A fibre-optic cable hangs on its plug by this one ring, squeezed on with a hand tool. Sizes are for the finished crimp, measured from the ring's front edge toward the cable.

- Post: 4.8 mm across, ends at 3.6 mm. It has three round grooves, 0.2 mm deep, at 0.9, 1.8 and 2.7 mm. Aramid yarn is spread over it and must be trapped.
- Cable: 3.0 mm jacket from 4.1 mm on. A metal tube, 2.0 mm outside, supports it from within as far as 8.1 mm; the tube's 2.6 mm head lies just ahead of the jacket.
- Loads: 50 N along the cable, mostly in the yarn; 15 N sideways at the ring's tail.
- A soft boot with a 5.28 mm bore is then stretched over the front of the ring, so there must be no sharp edges.
- 400,000 a year.

The ring has two diameters because it grips two things. Its mouth closes to 4.76 mm on the 4.8 mm post, and the crimp drives three beads into the grooves, so the yarn is bent over edges as well as squeezed. Its tail closes to 2.7 mm on the 3.0 mm jacket, over 3.1 mm of length, all of it backed by the tube. Between them a cone clears the tube's head.

The metal has to flow into the beads without cracking, so I use ductile aluminium with a wall of 0.41 mm. That is ample sideways: at the start of the tail, 15 N x 2.1 mm gives about 11 MPa.

The blank is cold-formed from wire in three blows and pierced, which wastes little metal at this volume. The blows harden the aluminium, so the blanks are solution-treated afterwards and left to age to 6061-T4; still hard, they could crack at the beads. Tumbling takes off the burrs that would cut the yarn or the boot. The finished mouth is 5.58 mm outside, so the boot grips it with 0.3 mm of stretch.

CAD program (CadQuery, mm):

```python
"""Crimp ring. The mouth traps the yarn on the post, and the tail squeezes the jacket onto the eyelet."""

import cadquery as cq

PLAY = 0.1
FILLET = 0.2
SQUEEZE = 0.3  # of the soft pieces on their seats
CABLE_D = 3
POST_D, POST_L, POST_GROOVES, POST_PITCH = 4.8, 4.3, 3, 0.9
RING_L, RING_WALL, RING_STEP, RING_CONE, RING_BITE, RING_GAP = 7.5, 0.41, 0.5, 1, 0.04, 0.7
EYELET_HEAD_L = 0.3
MOUTH_L = POST_L - RING_GAP + EYELET_HEAD_L
mouth_d = POST_D - RING_BITE
tail_d = CABLE_D - SQUEEZE
wall = RING_WALL
beads = POST_GROOVES

mouth, tail, step = mouth_d / 2, tail_d / 2, MOUTH_L + RING_STEP
ring = (
    cq.Workplane("XZ")
    .polyline([(mouth + wall, 0), (mouth + wall, step), (tail + wall, step + RING_CONE), (tail + wall, RING_L),
               (tail, RING_L), (tail, step), (mouth, MOUTH_L), (mouth, 0)])
    .close()
    .revolve(360, (0, 0, 0), (0, 1, 0))
)
# The crimp drives beads into the post's grooves
ring = ring.union(
    cq.Workplane("XZ")
    .pushPoints([(POST_D / 2 + PLAY, (i + 1) * POST_PITCH) for i in range(beads)])
    .circle(FILLET)
    .revolve(360, (0, 0, 0), (0, 1, 0))
)

result = ring
```
